We need the part that holds the outer bearing of a climbing arm's pivot, four a year. Datum is the pivot axis. The part lies flat on the outside of an aluminium side plate 5 mm thick, which has a 32 mm opening on the axis and four M5 threads 28 mm from it, at 0°, 90°, 180° and 270°. The bearing is 28.575 mm across and 8 mm wide overall, including a flange of 31 x 1.5 mm that rests on the outer face. The arm turns through 120°, slowly. With the whole robot on one arm, rung load and chain pull together put up to 2.5 kN across this bearing. Use is indoors, with hard knocks. The bearing must be reachable from outside.

The job is to carry 2.5 kN from a bearing into four screws, in a part that comes off from outside. A flat disc does it: 6061 sheet, laser-cut, with only the bearing seat bored, because a laser edge is too rough for a press fit.

The seat is 28.56 mm, 0.015 under the bearing. At 5 mm thick it is pressed with 2,500/(28.56 x 5) = 18 MPa, which is little for this alloy. The bearing's body is 6.5 mm long behind its flange, so it stands 1.5 mm through the disc, into the side plate's 32 mm opening.

At 84 mm across, the disc has about 11 mm of metal on both sides of each 5.2 mm screw hole. An M5 x 10 screw passes through the disc and fills the plate's 5 mm of thread. There are two further 5.2 mm holes at 26 mm radius.

The part in CadQuery (millimetres):

```python
"""Bearing disc."""

import math
import cadquery as cq


def polar(centre, radius, angle):
    """The place at a radius and an angle from a centre."""
    return (centre[0] + radius * math.cos(math.radians(angle)), centre[1] + radius * math.sin(math.radians(angle)))


def around(centre, radius, angles):
    return [polar(centre, radius, angle) for angle in angles]


HOLE = 5.2
SEAT = 28.56
THICK = 5
CLAW_PIVOT = (-285, 686)
DISC_D = 84
DISC_SCREWS = around(CLAW_PIVOT, 28, (0, 90, 180, 270))


def about(datum):
    """A workplane that takes places in the whole robot's coordinates, and puts the datum at the part's origin."""
    return cq.Workplane("XY", origin=(-datum[0], -datum[1], 0))


def make_bearing_disc():
    return (
        about(CLAW_PIVOT)
        .pushPoints([CLAW_PIVOT])
        .circle(DISC_D / 2)
        .pushPoints([CLAW_PIVOT])
        .circle(SEAT / 2)
        .pushPoints(DISC_SCREWS + around(CLAW_PIVOT, 26, (135, 315)))
        .circle(HOLE / 2)
        .extrude(THICK)
    )


result = make_bearing_disc()
```
